Spinning at 12,000 rpm, this part carries either twelve 1.5 or 2 ml microtubes (body 10.8, rim 13, length 40 mm) with their tips near 60 mm radius, or four strips of eight PCR tubes (6.0 mm shoulder, 7 mm rim, 9 mm pitch, 20 mm long). A full microtube weighs 3.4 g and pulls outward with 250 N. Heights are from the bench, radii from the spin axis. A metal bush is pressed in from below: 18 mm across from height 73 to 79.5, then a 12 mm neck up to 83.1, where an 18 mm nut clamps it. The bowl round it has its floor at 47, a collar up to 65 round the hub, and a wall of 72 mm radius or more above a 15 mm round corner; the lid is at 102.5. Keep 5 mm clear of them all. It is washed with soap or 70% ethanol. We need 4,000 a year.

The tubes load this part far more than its own spin does. Hung at 45 degrees, a tube pushes across its hole with 177 N and, by leverage, bears on the far end with about 500 N. The cone is therefore 8.5 mm thick behind the holes and runs into an unbroken belt of 43.8 mm radius.

Glass-filled nylon, injection moulded, gives all 44 holes in one shot. Each hole keeps a full lip at its mouth (3 mm for microtubes, 2.3 mm for strips) and opens downward beyond it, so the tool needs no slides. Pockets between the holes and slots above them core out the thick belt.

Bores are 11.1 and 6.1 mm, with flat seats for the rims. The four strip walls lean at 45 degrees and join at round corners. Their top edge is 5.7 mm below the lid. The bush's socket is 17.9 mm, a 0.1 mm press fit, and the neck passes a 12.4 mm hole drilled after moulding.

CAD program (build123d, mm):

```python
"""Rotor."""

import functools
from math import radians, sqrt, tan
from build123d import *

ROTOR_T, ROTOR_Z, PLATE_Z, ROTOR_BOSS_R, ROTOR_BOSS_Z = 3.5, 74.5, 89, 12.5, 83
TUBES, TUBE_D, TUBE_SEAT, TUBE_LEAD, TUBE_R = 12, 11.1, 13.4, 0.5, 32.5  # for 1.5 and 2 ml microtubes
STRIP_D, STRIP_SEAT, STRIP_LEAD, STRIP_PITCH = 6.1, 7.4, 0.15, 9  # for strips of eight 0.2 ml PCR tubes, which hang by their 7 mm rims
CONE_R, PLATE_R, STRIP_WALL, STRIP_AT = 25, 40.3, 11, 5.6
CORNER, CORNER_WALL = 37.5, 5  # centre and height of the round corners that tie the strip walls together
CONE_T, BELT_R = 8.5, 43.8  # a full 2 ml tube levers on the cone with 520 N, so its back is thickened to an unbroken belt
ROTOR_FLOOR, TUBE_LIP, STRIP_LIP = 4, 3, 2.3
POCKET, POCKET_ROOF = [(2.5, 40.8, 1.6), (1, 27, 0.7)], 3  # corners of its right half: x, y, radius
CROWN, CROWN_R = (6, 2), 39.5  # a slot cores out the belt over each hole
BUSH_D = 18
BUSH_Z = 73
BUSH_H = 6.5
BUSH_NECK = 12
BUSH_PRESS = 0.1
BUSH_CLEAR = 0.4


def rounded(corners):
    """A face from corners (x, y, radius)."""
    with BuildSketch() as face:
        Polygon(*[c[:2] for c in corners], align=None)
        for x, y, r in corners:
            if r:
                fillet(face.vertices().sort_by_distance((x, y, 0))[0], r)
    return face.sketch if face.face().normal_at().Z > 0 else Sketch([-face.face()])


def mirrored(half):
    """All the corners of an outline, from those of its right half."""
    return [(-x, y, r) for x, y, r in half] + half[::-1]


def turned(corners):
    """A solid about z from corners (r, z) or (r, z, radius)."""
    with BuildPart() as solid:
        with BuildSketch(Plane.XZ):
            add(rounded([(*c, 0)[:3] for c in corners]))
        revolve(axis=Axis.Z)
    return solid.part


def tube_places():
    """The mouth of each tube hole: z points out of it, y up the cone."""
    return [Rot(Z=360 / TUBES * (k + 0.5)) * Location((0, TUBE_R, ROTOR_Z + TUBE_R - CONE_R), (45, 0, 0)) for k in range(TUBES)]


def strip_walls():
    """The inner face of each strip wall: x along its foot, y up it."""
    return [Rot(Z=90 * k) * Location((0, PLATE_R, PLATE_Z), (45, 0, 0)) for k in range(4)]


def strip_places():
    return [wall * Pos((k - 3.5) * STRIP_PITCH, STRIP_AT) for wall in strip_walls() for k in range(8)]


def tube_hole(d, seat, lead):
    """With a lead-in, and a flat seat for the tube's rim."""
    return Rot(Z=90) * turned([(0, -CONE_T - 1), (d / 2, -CONE_T - 1), (d / 2, -lead), (d / 2 + 0.9 * lead, 0), (seat / 2, 0), (seat / 2 + 1.2, 1), (0, 1)])


def hole_sets():
    return (tube_places(), TUBE_D, TUBE_SEAT, TUBE_LEAD, TUBE_LIP), (strip_places(), STRIP_D, STRIP_SEAT, STRIP_LEAD, STRIP_LIP)


def cone_back(depth, z):
    """The radius at height z of what lies depth behind the cone's face."""
    return CONE_R + z - ROTOR_Z + depth * sqrt(2)


def tube_relief(d, lip):
    """A tube bears on the lip below its mouth and on the far end of the wall above it. Beyond the lip its hole is open downward, and so draws"""
    deep, draft = 1.3 * d, 0.8
    spread = deep * tan(radians(draft))
    with BuildPart() as relief:
        with BuildSketch(Plane.XY.offset(-deep)), Locations((0, (lip - d / 2) / sqrt(2) - spread)):
            Rectangle(d + 0.2 + 2 * spread, 2 * d, align=(Align.CENTER, Align.MIN))
            chamfer(vertices(), d / 4)
        extrude(amount=deep, taper=draft)
        split(bisect_by=Plane.XZ.rotated((45, 0, 0)))
    return Rot(X=-45) * relief.part


def web_pocket():
    """It cores out the web between two holes"""
    under = ROTOR_Z - ROTOR_FLOOR
    with BuildPart() as pocket:
        with BuildSketch(Plane.XY.offset(under)):
            add(rounded(mirrored(POCKET)))
        extrude(amount=PLATE_Z - ROTOR_T - under, taper=0.8)
        split(bisect_by=Plane((0, cone_back(POCKET_ROOF, under), under), z_dir=(0, 1, -1)))
    return pocket.part


@functools.cache
def make_rotor(drilled=True):
    under, top, socket = ROTOR_Z - ROTOR_FLOOR, cone_back(0, PLATE_Z), (BUSH_D - BUSH_PRESS) / 2
    with BuildPart() as rotor:
        with BuildSketch(Plane.XY.offset(PLATE_Z)):
            RectangleRounded(2 * PLATE_R + 4, 2 * PLATE_R + 4, PLATE_R + 2 - CORNER)
        extrude(amount=-ROTOR_T)
        for wall in strip_walls():
            with BuildSketch(Plane(wall)):
                add(rounded(mirrored([(CORNER, -1, 0), (CORNER, CORNER_WALL + 1, 0), (CORNER - 2.5, STRIP_WALL, 3)])))
            extrude(amount=-ROTOR_T)
            end = Plane(wall * Pos(-CORNER, 0) * Rot(Y=90))
            with BuildSketch(end), Locations((0, -1)):
                Rectangle(ROTOR_T, CORNER_WALL + 1, align=Align.MIN)
            revolve(axis=Axis((wall * Rot(X=-45) * Pos(-CORNER, CORNER - PLATE_R)).position, (0, 0, 1)), revolution_arc=90)

        # Cone with its belt, and the boss
        add(turned([(0, BUSH_Z + BUSH_H), (socket, BUSH_Z + BUSH_H), (socket, BUSH_Z), (socket + 0.5, under), (cone_back(CONE_T, under), under, 4),
                    (BELT_R - 0.2, under + BELT_R - 0.2 - cone_back(CONE_T, under), 1.5), (BELT_R, PLATE_Z - 1), (0, PLATE_Z - 1)]))
        add(turned([(0, ROTOR_BOSS_Z), (ROTOR_BOSS_R - 0.2, ROTOR_BOSS_Z, 1.5), (ROTOR_BOSS_R + 0.2, ROTOR_Z, 1.5), (CONE_R, ROTOR_Z, 2),
                    (top, PLATE_Z), (0, PLATE_Z)]), mode=Mode.SUBTRACT)
        for places, d, seat, lead, lip in hole_sets():
            with Locations(places):
                add(tube_hole(d, seat, lead) + tube_relief(d, lip), mode=Mode.SUBTRACT)
        with PolarLocations(0, TUBES):
            add(web_pocket(), mode=Mode.SUBTRACT)
        with BuildSketch(Plane.XY.offset(ROTOR_Z)), PolarLocations(CROWN_R, TUBES, 180 / TUBES):
            SlotOverall(*CROWN, rotation=90)
        extrude(amount=PLATE_Z - ROTOR_T - ROTOR_Z, taper=0.8, mode=Mode.SUBTRACT)
        if drilled:
            with Locations((0, 0, ROTOR_BOSS_Z)):
                Cylinder((BUSH_NECK + BUSH_CLEAR) / 2, 3 * ROTOR_T, mode=Mode.SUBTRACT)
    return rotor.part


result = make_rotor()
```
